A vacuum pump and an RF generator in the base of a cabinet are cooled by a rear fan, whose open ring of 16,000 mm² draws its air through the two side covers, and operators' fingers must stay out. Measured back from the cabinet's front and up from the floor, M5 screws stand in the frame at 52 and 733.5 mm back, each 60 and 387 up, and at 393 back, 60 up; the cover must come off with these left in place. Frame tubes lie against it from 27 to 77 back and up to 85 high, the front cover's edge is at 20 back, and a side wing begins at 406 up. An earth tab sits inside, 348 up, at 655 back on the left and 130 on the right. One design for both sides, made without dies, is needed 80 times a year.

Air intake decides this panel: each side has to open at least half the fan's ring, 8000 mm². It has 72 slots of 6 x 26 mm in four rows. Three lie over the front post and the lowest row is partly covered by a rail, which leaves about 9500 mm². At 6 mm wide they keep a finger out.

The panel is flat 1.5 mm DC01, laser cut and powder coated. All its cut-outs go straight through, so one pattern fits left and right, and only the earth tab is placed differently.

Five keyholes hang it on the frame's screws. It lifts by 8 mm until the heads meet the 11 mm holes, then comes away. Its top edge is therefore at 396 mm, 10 below the wing, and nothing else has to be removed first. The panel weighs about 3 kg.

CAD program (CadQuery, mm):

```python
"""Lower side panel. y runs back from the cabinet's front; z = 0 is the panel's lower edge, 43 above the floor."""

import cadquery as cq


def both(half, middle=0):
    return (middle - half, middle + half)


def grid(us, vs):
    return [(u, v) for u in us for v in vs]


def row(first, pitch, count):
    return [first + pitch * i for i in range(count)]


CLEARANCE = {3: 3.4, 4: 4.5, 5: 5.5, 6: 6.6, 8: 9, 10: 11}
DEPTH = 760
SHEET = 1.5
DECK_Z, DECK_T = 624, 16
FRAME_FRONT = 27
FRAME_BACK = DEPTH - SHEET
FRAME_MID, FRAME_DEPTH = (FRAME_FRONT + FRAME_BACK) / 2, FRAME_BACK - FRAME_FRONT
TUBE = 50
FRAME_Z = 35
POST_YS = both((FRAME_DEPTH - TUBE) / 2, FRAME_MID)
RAIL_ZS = (FRAME_Z + TUBE / 2, 395, DECK_Z - DECK_T - TUBE / 2)
PANEL_FRONT = 24
LOWER_PANEL_Z = 43
LOWER_PANEL_H = 353
KEYHOLE_D, KEYHOLE_DROP = 11, 8
BASE_NUT_ZS = (RAIL_ZS[0], RAIL_ZS[1] - KEYHOLE_DROP, RAIL_ZS[2])
LOWER_PANEL_SCREWS = grid(POST_YS, BASE_NUT_ZS[:2]) + [(FRAME_MID, RAIL_ZS[0])]
VENT_W, VENT_H, VENT_PITCH, VENT_LAST_Y = 6, 26, 19.5, 423
VENT_ROWS = ((90, 15), (155, 19), (220, 19), (285, 19))  # height and count


def slots(points, width, length):
    """Upright slots with round ends."""
    return cq.Workplane("YZ").pushPoints(points).slot2D(length, width, 90).extrude(SHEET)


def keyholes(points):
    """The panel hangs on M5 screws at the points, and lifts off over their heads."""
    necks = slots([(y, z - KEYHOLE_DROP / 2) for y, z in points], CLEARANCE[5], CLEARANCE[5] + KEYHOLE_DROP)
    heads = (
        cq.Workplane("YZ")
        .pushPoints([(y, z - KEYHOLE_DROP) for y, z in points])
        .circle(KEYHOLE_D / 2)
        .extrude(SHEET)
    )
    return necks.union(heads)


vents = [(y, z - LOWER_PANEL_Z) for z, count in VENT_ROWS for y in row(VENT_LAST_Y, -VENT_PITCH, count)]
screws = [(y, z - LOWER_PANEL_Z) for y, z in LOWER_PANEL_SCREWS]

result = (
    cq.Workplane("YZ", origin=(0, PANEL_FRONT, 0))
    .rect(DEPTH - PANEL_FRONT, LOWER_PANEL_H, centered=False)
    .extrude(SHEET)
    .edges("|X")
    .fillet(2)
    .cut(slots(vents, VENT_W, VENT_H))
    .cut(keyholes(screws))
)
```
